An inspection robot's camera looks out through the front cover of its case, which also has to carry the camera board. The case's face is 40 × 44 mm with 2 mm corner radii, and has a rubber gasket; four M2 screws come through it from behind, on a 34 × 38 mm rectangle about the lens axis. The board is 26 mm square, with M2 holes at two opposite corners, 10.5 mm from the axis each way. From the board's front, a 17 mm square lens holder stands 3 mm high, and the lens, 14 mm across, reaches 16 mm. A glass disc, 17 mm across and 1.5 thick, must seal the opening just ahead of the lens. Outside there is splashing, silt and the odd knock. Production is 150 a year.

Board and window share one part here, so the lens is centred on its glass whatever the rest of the case does.

The board stands on two 4 mm spacers, which keeps the 3 mm lens holder 1 mm off the cover. The lens tip is then 12 mm ahead of the cover's inner face. A snout that ends 14.5 mm ahead of that face, with the 1.5 mm glass flush in its end, puts the glass 1 mm ahead of the lens.

The snout is 20 mm across. Its bore is 14.2 mm for the lens, and opens to 17.2 mm for the glass. That leaves a 1.4 mm ledge for the adhesive and a 1.4 mm wall that protects the glass's edge.

The plate is 7 mm thick because of its six M2 threads. Drilled 5.5 mm deep from inside, they leave 1.5 mm of solid metal, so no screw makes a leak path to the front.

It is milled from both sides in aluminium and anodised: threads first from the inner face, then the snout and the window's seat.

The model, in build123d:

```python
"""Camera front, about the lens axis: the inner face lies at z = 0, and the snout points to -z.

The board's holes are listed with the lens pointing to +z, so their y changes sign here.
"""

from build123d import *

PITCH = {2: 0.4, 3: 0.5, 4: 0.7, 5: 0.8, 6: 1}
DOWN = (Align.CENTER, Align.CENTER, Align.MAX)
CAMERA = (40, 44, 21)
FRONT_T = 7
CASE_SCREWS = (34, 38)
CASE_R = 2
LENS_D = 14
MODULE_SCREWS = [(-10.5, 10.5), (10.5, -10.5)]
SNOUT, WINDOW, WINDOW_PLAY = (20, 14.5), (17, 1.5), 0.2  # the lens looks through a bonded glass
M2_THREAD = 4.7
M2_DRILL = 5.5


def corners(size, centre=(0, 0), inset=0):
    return [(centre[0] + a * (size[0] / 2 - inset), centre[1] + b * (size[1] / 2 - inset)) for b in (-1, 1) for a in (-1, 1)]


def bore(d, depth):
    Cylinder(d / 2, depth, align=DOWN, mode=Mode.SUBTRACT)


def tapped(d, thread, drill):
    bore(d, thread)
    bore(d - PITCH[d], drill)


def facing(origin, way):
    return Location(Plane(origin, z_dir=way))


snout, long = SNOUT
with BuildPart() as front:
    with BuildSketch():
        RectangleRounded(*CAMERA[:2], CASE_R)
    extrude(amount=-FRONT_T)
    Cylinder(snout / 2, long, align=DOWN)
    bore(LENS_D + 0.2, long)
    with Locations(facing((0, 0, -long), (0, 0, -1))):
        bore(WINDOW[0] + WINDOW_PLAY, WINDOW[1])
    with Locations(*corners(CASE_SCREWS), *[(x, -y) for x, y in MODULE_SCREWS]):
        tapped(2, M2_THREAD, M2_DRILL)

result = front.part
```
